In a small robot's shoulder and neck drives, two 6805 ball bearings (25 x 37 x 7 mm) sit in one printed bore, 37.4 mm across, and this part keeps their facing sides 9 mm apart while their outer rings are bonded in, and afterwards. It may press only on the outer rings, because the inner rings, about 29 mm across, turn with a hub, and it passes on up to 110 N along the axis. The drives work indoors at room temperature, and 21 spacers are needed a year.

The part is a plain ring loaded in compression, so it can be printed in PETG like the housing round it. It lies flat on the bed and needs no supports.

The length is the 9 mm asked. The outside is 36.75 mm, which leaves about 0.3 mm a side in the 37.4 mm bore, so the ring drops in and does not disturb the bearings' alignment. The hole is 33 mm, 2 mm a side clear of the turning inner rings.

That leaves a wall of just under 1.9 mm and, at the chamfered end, an area of 171 mm². At 110 N the pressure is 110 / 171 = 0.6 MPa, so nothing stronger is needed. One outer rim has a 0.3 mm chamfer.

CAD program (CadQuery, mm):

```python
"""Bearing spacer."""

import cadquery as cq

FIT = 0.25                       # by which the ring's outside diameter is smaller than the bearings'
HUB_BEARING, SPACER_H = (25, 37, 7), 9                       # bearing 6805; the ring between the two outer rings
SEAT_LIP = 33                                                # diameter of the hole, clear of the inner rings

result = (
    cq.Workplane("XY")
    .circle((HUB_BEARING[1] - FIT) / 2)
    .extrude(SPACER_H)
    .faces(">Z")
    .edges()
    .chamfer(0.3)
    .faces(">Z")
    .workplane()
    .hole(SEAT_LIP)
)
```
